A toy robot's shoulder is a ball of 14.3 mm radius. Its top is a separate grey piece, which must stay on when a child pulls at it. Sizes are from the ball's centre, through which the fore-and-aft arm axis runs.

- The body ends below the piece in a waved deck: 4.7 mm above the axis at the chest side, 7.7 near the middle, 3.2 at the outer side. Along this edge the body carries a bead, 1.4 mm wide and 1.1 proud of the ball; below it the ball's outline continues.
- A fixed post lies on the axis, and each body half carries its part of it. Behind the arm's hub it is a round tube, nominally 7.4 mm across and 7.6 with draft at this piece. In front it is a 4.9 mm boss with an upright rib, 1.1 thick and 7.4 high. The arm's hub turns on it and fills 3.6 mm to each side of the centre.
- Windows in the deck, 12.2 mm wide, are open to 5.9 mm each side of the centre.
- This piece is slid with the arm onto the rear half's part of the post; then the front half closes.
- Pull: 90 N upward.
- Styling asks for a round stud on top.
- One piece should serve both shoulders; 400,000 a year.

The pull decides this piece. Cement along a thin rim could peel, so the cap hangs on the shoulder's own post. Two eyes reach down through the windows, one on each side of the arm's hub, with 7.8 mm holes for the post. They are 11.6 mm wide and, after draft, about 1.7 thick at the axis. The section beside the holes is 4 × 1.9 × 1.7 = 13 mm², so 90 N gives about 7 MPa, low for ABS. That is with both eyes sharing alike. In front only the post's narrow rib bears, and it bends the eye's lower rim, which must take 45 N, as the pull lies midway between the eyes. If that rim gives, the cap tips until its rear edge stands on the deck, some 11 mm behind the axis. The rear eye, 4.6 mm behind the axis, then carries 90 × 11 / (11 − 4.6) = 155 N, at 155 / (2 × 1.9 × 1.7) = 24 MPa, against some 40 for ABS.

The cap is injection moulded in grey ABS with a 1.3 mm shell. The eyes' holes lie across the draw and need a slide, which saves screws and glue. The stud is 6.6 mm across with four small ribs, and a 3.8 mm hollow from below takes out most of the lump. A ring nearly 3 mm thick stays round the stud's foot, and the eyes' roots are 2 mm thick, so both may leave sink marks on the 1.3 mm shell. If the first mouldings show them, the hollow's mouth must be widened and the mould's face textured over the eyes' roots. The roots cannot be thinned alone: the core leaves downward, and the eyes would catch on it.

Front and back are alike, so the cap turned half round fits the other shoulder and one mould serves both.

The part in FreeCAD (millimetres):

```python
"""Shoulder cap. Drawn on the left shoulder; turned half round, it fits the right one.

x: to the robot's left, y: to its back, z: up. The ball's centre is at x = 44, y = 0, z = 113, and the half turn is about x = y = 0.
"""

import math
import FreeCAD as App
import Part
from FreeCAD import Vector

FRONT, REAR = -1, 1  # signs of y; the body's halves part at y = 0
S = "smooth"  # an outline's point is (u, v): a corner, (u, v, radius), or (u, v, S): on a smooth curve
GAP = 0.1  # the cap's edge keeps half of this from the deck
PIN_DRAFT = 0.6
FAR = 45  # past the part, fore and aft
WELL_TUBE_D = 7.4
SHOULDER = (44, 113)
BALL_R = 14.3
CAP_T = 1.3
CAP_EDGE = [(35, 117.7), (38.5, 119.9), (43, 120.7), (48, 119.8), (52, 117.5), (55.5, 116.3), (61, 116.2)]
CAP_INNER = (28, 132)
CAP_CORE_D = 3.8
CAP_EYE_W, CAP_EYE_T = 11.6, 2
CAP_KNOB_X = 43
CAP_KNOB_D = 6.6
CAP_KNOB_TOP = 131.6
CAP_KNOB_H = 3
ARM_HALF_T = 3.6


def smooth(line):
    return [line[0], *((*p, S) for p in line[1:-1]), line[-1]]


def oblong(u, v, w, h, z):
    corners = [Vector(u + a * w / 2, v + b * h / 2, z) for a, b in ((-1, -1), (1, -1), (1, 1), (-1, 1))]
    return Part.makePolygon(corners + corners[:1])


def turn_at(points, k):
    """The directions into and out of a point."""
    before, here, after = (Vector(p[0], 0, p[1]) for p in (points[i % len(points)] for i in (k - 1, k, k + 1)))
    return (here - before).normalize(), (after - here).normalize()


def shifted(points, by):
    """The points moved square to their line, to its right."""
    moved = []
    for k, p in enumerate(points):
        into, out = turn_at(points, k)
        step = by / (1 + into.dot(out))
        moved.append((p[0] + (into.z + out.z) * step, p[1] - (into.x + out.x) * step, *p[2:]))
    return moved


def outline(points, y=0, grow=0):
    """A closed wire, square to y, larger all round by grow. Its points start at a corner and run from x towards z."""
    drawn = points + points[:1]
    runs = [0]
    for a, b in zip(drawn, drawn[1:]):
        runs.append(runs[-1] + math.dist(a[:2], b[:2]))
    if grow:
        points = shifted(points, grow)
    edges, run = [], []
    for k in range(len(points) + 1):
        p = points[k % len(points)]
        rounded = len(p) > 2 and p[2] != S
        start = end = Vector(p[0], y, p[1])
        if rounded:
            into, out = turn_at(points, k)
            half = into.getAngle(out) / 2
            middle = start + (out - into).normalize() * (p[2] * (1 / math.cos(half) - 1))
            start, end = start - into * (p[2] * math.tan(half)), end + out * (p[2] * math.tan(half))
        run.append(start)
        if S in p:
            continue
        if len(run) == 2:
            edges.append(Part.LineSegment(*run).toShape())
        elif len(run) > 2:
            curve = Part.BSplineCurve()
            curve.interpolate(Points=run, Parameters=runs[k + 1 - len(run):k + 1])
            edges.append(curve.toShape())
        if rounded:
            edges.append(Part.Arc(start, middle, end).toShape())
        run = [end]
    return Part.Wire(edges)


def prism(points, start, end, grow=0):
    """An outline drawn along y from start to end."""
    return Part.Face(outline(points, start, grow)).extrude(Vector(0, end - start, 0))


def turned(profile):
    """A body of revolution about z, from (radius, height) points."""
    return Part.Face(outline(profile)).revolve(Vector(0, 0, 0), Vector(0, 0, 1), 360)


def ball(at, r):
    sphere = Part.makeSphere(r)
    sphere.Placement = App.Placement(Vector(at[0], 0, at[1]), App.Rotation(Vector(0, 1, 0), Vector(0.8, 0, 1), Vector(1, 0, -0.8)))
    return sphere


CAP_REGION = [*smooth(CAP_EDGE), (CAP_EDGE[-1][0], 140), (CAP_INNER[0], 140), CAP_INNER]


def cap_eye_bore():
    return Part.makeCylinder((WELL_TUBE_D + 0.4) / 2, 2 * FAR, Vector(SHOULDER[0], -FAR, SHOULDER[1]), Vector(0, 1, 0))


def cap_eyes():
    """One on each side of the arm's hub. The shoulder's post runs through both, and takes a 90 N pull at 7 MPa in them, or at 24 in the rear one alone."""
    (x, z), r, top = SHOULDER, CAP_EYE_W / 2, SHOULDER[1] + BALL_R - CAP_T
    face = prism([(x - r - 0.2, top), (x - r, z - r, r - 0.2), (x + r, z - r, r - 0.2), (x + r + 0.2, top)], -FAR, FAR)
    bottom = z - CAP_EYE_W
    narrowing = 2 * (top - bottom) * math.tan(math.radians(PIN_DRAFT))
    eyes = []
    for side in (FRONT, REAR):
        y = side * (ARM_HALF_T + CAP_EYE_T / 2)
        plate = Part.makeLoft([oblong(x, y, 2 * CAP_EYE_W, CAP_EYE_T, top),
                               oblong(x, y, 2 * CAP_EYE_W - narrowing, CAP_EYE_T - narrowing, bottom)], True, True)
        eyes.append(plate.common(face).common(ball(SHOULDER, BALL_R - CAP_T / 2)).cut(cap_eye_bore()))
    return eyes


r, foot, axis = CAP_KNOB_D / 2, CAP_KNOB_TOP - CAP_KNOB_H, Vector(CAP_KNOB_X, 0, 0)
knob = turned([(0, foot - 8), (r + 7.2, foot - 8), (r + 4.2, foot - 3.2, S), (r + 0.3, foot), (r - 0.1, CAP_KNOB_TOP, 1.1), (1.9, CAP_KNOB_TOP),
               (1.6, CAP_KNOB_TOP - 0.5), (0.9, CAP_KNOB_TOP + 0.2, 1.2), (0, CAP_KNOB_TOP + 0.2)]).translated(axis)
rib = prism([(r - 1, foot - 1), (r + 1.2, foot - 1), (r + 0.5, CAP_KNOB_TOP - 1, 0.5), (r - 1, CAP_KNOB_TOP - 0.8)], -0.6, 0.6)
ribs = [rib.rotated(Vector(0, 0, 0), Vector(0, 0, 1), angle).translated(axis) for angle in (45, 135, 225, 315)]
core = Part.makeCone(CAP_CORE_D / 2 + 0.1, CAP_CORE_D / 2 - 0.05, 8, Vector(CAP_KNOB_X, 0, CAP_KNOB_TOP - 1.8 - 8))

cap = ball(SHOULDER, BALL_R).fuse(knob).multiFuse(ribs).removeSplitter()
cap = cap.cut(core).cut(ball(SHOULDER, BALL_R - CAP_T))
cap = cap.common(prism(CAP_REGION, -FAR, FAR, -GAP / 2))
cap = cap.multiFuse(cap_eyes()).removeSplitter()

result = cap
Part.show(result)
```
